In a screw drive the nut turns and the screw must not. Only the rod end on the screw's tip can stop it, because it sits between two fixed plates. Something has to fill the gap on each side of its eye.
- Plates: 12.0 apart, 7075, anodised. They end in a radius of 9 round the ball's pin, so they can be as little as 18 across there.
- Rod end's eye: 22 across, 9 wide, zinc-plated steel, midway between the plates.
- Its ball: 15.88 in diameter and 12 wide, clamped between the plates.
- Torque on the screw: 1.6 N m at most, when the brake holds the nut, in both directions.
- The eye swings slowly on the ball at each step, and nobody will grease it.
- 80 a year.

If the eye tries to turn about the screw, it presses on one plate at one edge and on the other plate at the opposite edge. The plates back the washer across 18 mm at the least, and there 1.6 N m are 89 N, which a plastic washer carries easily. Acetal also slides dry on steel and doesn't wear the plates' anodised faces.

Each gap is (12 − 9) / 2 = 1.5 mm. I make the washer 1.45, so the eye swings freely and has only 0.1 of play in all. The outside is 22, as large as the eye, so the washer reaches the plates' edges and gives the longest arm that they allow.

The ball bulges out of the eye and is 13.1 across at its face. A bore of 13.5 clears that, and the ball keeps the washer in place.

It is turned from rod and parted off to thickness.

CAD program (build123d, mm):

```python
"""Eye washer. One on each side of a rod end's eye, round its ball; they keep the screw from turning, with up to 89 N each."""

from build123d import *

BAR_T = 12
ROD_END_D = 22
ROD_END_W = 9
EYE_WASHER_BORE, EYE_WASHER_T = 13.5, (BAR_T - ROD_END_W) / 2 - 0.05
UP = (Align.CENTER, Align.CENTER, Align.MIN)


def drilled(points, d, plane=Plane.XY):
    with Locations(plane), Locations(*points):
        Cylinder(d / 2, 1000, mode=Mode.SUBTRACT)


bore = EYE_WASHER_BORE
outside = ROD_END_D
length = EYE_WASHER_T

with BuildPart() as sleeve:
    Cylinder(outside / 2, length, align=UP)
    if bore:
        drilled([(0, 0)], bore)

result = sleeve.part
```
